Two battery cells, 26 mm in diameter and 50 mm long, and a small circuit board keep a robot's position memory alive, and they ride on the inside of this cover so that they come out with it. Seen from outside, from the centre of the base's opening of 194 by 96 mm, the cast face around it is 240 mm wide at its foot and 234 mm at its top, and runs from 65 mm below to 68 mm above, with M6 threads at x ±107, y ±53 mm; the board hangs on four bought M3 clinch posts at x 13 and 83, y ±23, and the cells' clips on two M5 posts at (−54, 10) and (−46, −10). The posts need round holes of 4.2 and 7.1 mm and a sheet thick enough to grip; it is dusty, feet may kick it, and 200 are made a year.

A single flat sheet closes the opening and carries everything, so there are no bends and no separate bracket. Mild DC01 is soft enough for clinch posts to bite. At 3 mm it grips the posts, which fill their holes, and it stands up to a boot better than thin sheet.

The cover is 234 by 126 mm. That just stays within the cast face at its narrow top, laps the opening by at least 15 mm to keep dust out, and gives 10 mm from the screw holes to the edges. The corners have a 4 mm radius. Four 6.6 mm holes take the M6 screws.

The six post holes are cut in the same laser pass as the outline, so board and clips line up without a drilling jig. Tumbling then breaks the edges, as a fitter handles this cover whenever a cell is changed. It is powder coated.

CAD program (CadQuery, mm):

```python
"""Side cover."""

import cadquery as cq

CLEAR = {3: 3.4, 4: 4.5, 5: 5.5, 6: 6.6, 8: 9, 10: 11, 12: 13.5, 20: 22}
SIDE_COVER = (234, 126)
COVER_T = 3


def corners(w, h, x=0, y=0):
    return [(x + sx * w / 2, y + sy * h / 2) for sx, sy in ((-1, -1), (1, -1), (1, 1), (-1, 1))]


CLIP_NECK = 11
SIDE_SCREWS = corners(SIDE_COVER[0] - 20, SIDE_COVER[1] - 20)
BOARD_AT = (48, 0)
BOARD_HOLES = (70, 46)
CELL, CELLS = (26, 50), [(-78, 0, 1), (-22, 0, -1)]  # x, y, and the way the clip's tab points
CLIP_POSTS = [(x + way * (CELL[0] / 2 + CLIP_NECK), y + way * 10) for x, y, way in CELLS]
BOARD_POSTS = corners(*BOARD_HOLES, *BOARD_AT)
POST_D = {3: 4.2, 5: 7.1}

result = (
    cq.Workplane("XY")
    .box(*SIDE_COVER, COVER_T, centered=(True, True, False))
    .edges("|Z")
    .fillet(4)
    .faces(">Z")
    .workplane(origin=(0, 0, COVER_T))
    .pushPoints(SIDE_SCREWS)
    .hole(CLEAR[6])
    .pushPoints(BOARD_POSTS)
    .hole(POST_D[3])
    .pushPoints(CLIP_POSTS)
    .hole(POST_D[5])
)
```
